Please design the conducting cage for the rotor of a two-pole induction motor: 370 W at 3,420 rpm, 1.03 Nm, continuous duty.

The laminated core is 51.4 mm across and 68 mm long, with a 19.5 mm bore for the shaft. It has 18 closed slots from radius 14 to 25 mm, each of 37 mm², twisted by 15° from end to end. The cage must fill these slots and join the bars at both ends. The shaft is pressed through afterwards, and its body is 19.54 mm thick.

From either end of the core you have 14 mm of axial room. The winding's inside is at radius 27 mm. Our foundry keeps one light alloy, aluminium A380, which conducts worse than pure aluminium. Yearly need: 10,000.

Closed, twisted slots are hard to fill with loose bars, so the core goes into the die as an insert and the A380 runs through the slots. Bars and end rings come out as one piece, with no joints to heat up.

The slots fix the bars, so the rings are what I size. With 18 bars and two poles, a ring carries 1 / (2 sin 10°) = 2.9 times the current of a bar. At equal current density it needs 2.9 x 37 = 107 mm². A ring 7.5 mm high, from 21 mm bore to 50.8 mm outside, has that after draft and rounding. It uses about half of the axial room.

The 21 mm bore lets the 19.54 mm shaft pass. The outside stays 0.3 mm inside the core's edge, so the core can be ground without touching the ring. The free ends have 1 mm radii and draft.

The part in build123d (millimetres):

```python
"""Rotor cage."""

from math import radians, tan
from build123d import *

CORE_L = 68
STATOR_SLOTS = 24
BARS = 18
ROTOR_TOOTH_W = 3.4
BAR_FROM = 14
BAR_TO = 25
END_RING_BORE, END_RING_H = 21, 7.5  # with the bars they give 17 ohm a phase in hot A380: 370 W at 3,420 rpm
SKEW = 360 / STATOR_SLOTS


def outline(points, plane=Plane.XZ):
    """A face through the points; a third number rounds that corner."""
    shape = Face(Wire.make_polygon([p[:2] for p in points]))
    for x, y, r in (p for p in points if len(p) == 3):
        shape = shape.fillet_2d(r, [shape.vertices().sort_by_distance((x, y, 0))[0]])
    return plane * (shape if shape.normal_at().Z > 0 else -shape)


def core_slots(count, tooth, inner, outer, corner):
    """Tapered slots between parallel teeth."""
    half = lambda r: r * tan(radians(180 / count)) - tooth / 2
    slot = outline([(inner, -half(inner)), (outer, -half(outer), corner), (outer, half(outer), corner), (inner, half(inner))], Plane.XY)
    return [Rot(Z=360 / count * k) * slot for k in range(count)]


def rotor_bars():
    """Skewed by one slot of the stator."""
    return [Solid.extrude_linear_with_rotation(slot, (0, 0, 0), (0, 0, CORE_L), SKEW) for slot in core_slots(BARS, ROTOR_TOOTH_W, BAR_FROM, BAR_TO, 1.5)]


def end_rings():
    inner, outer = END_RING_BORE / 2, BAR_TO + 0.4
    with BuildPart() as rings:
        for z, h in ((0, -END_RING_H), (CORE_L, END_RING_H)):
            revolve(outline([(inner, z), (outer, z), (outer - 0.4, z + h, 1), (inner + 0.7, z + h, 1)]))
    return rings.part


with BuildPart() as cage:
    add(end_rings())
    add(rotor_bars())

result = cage.part
```
